A toothed belt is clamped to a machine slide between a grooved jaw, which takes its teeth, and a keeper behind its back. This part goes between keeper and belt and passes on the push of one set screw.

- The belt is 15 mm wide with 3 mm pitch. Its edges lie 2 and 17 mm below the slide's face, the datum.
- Press its full width, over at least six teeth.
- The M4 set screw has a flat point. It sits 7.5 mm below the datum, midway along the keeper.
- The keeper's pocket is 20.4 mm long between two lips. With the belt clamped, its floor is 2.8 mm from the belt's back, and the lips end 0.8 mm from it. The lips must keep the part from sliding along the belt.
- A fixed surface passes 18 mm below the datum; don't touch it.
- The belt pulls 125 N at peak, which wedges its teeth outwards with 72 N. Allow 500 N from a hand-tightened screw.
- Dry indoor air; 1,800 a year.

The job is to spread a point load over the belt, so a flat plate is enough: laser-cut 304 stainless, tumbled so that no burr cuts the belt.

It is 20 mm long, which leaves 0.4 mm of play between the lips and covers 20 / 3 = 6.7 teeth. At 17 mm high it reaches from the slide's face to the belt's far edge and stays 1 mm off the fixed surface.

Thickness is 2 mm. The plate then stands 1.2 mm deep between the lips, with 0.8 mm left behind it for the screw to take up. Under 500 N in the middle, the bending moment is 500 x 20 / 8 = 1,250 N mm on a section of 17 x 2² / 6 = 11.3 mm³. That is 110 N/mm², about half of what 304 yields at. The corners are rounded to 1 mm.

The model, in CadQuery:

```python
"""Belt pad."""

import cadquery as cq

CLAMP_H = 17
BELT_PAD_L = 20
BELT_PAD_T = 2

pad = (
    cq.Workplane("XY")
    .box(BELT_PAD_L, BELT_PAD_T, CLAMP_H, centered=(True, False, True))
    .translate((0, 0, -CLAMP_H / 2))
    .edges("|Y")
    .fillet(1)
)

result = pad
```
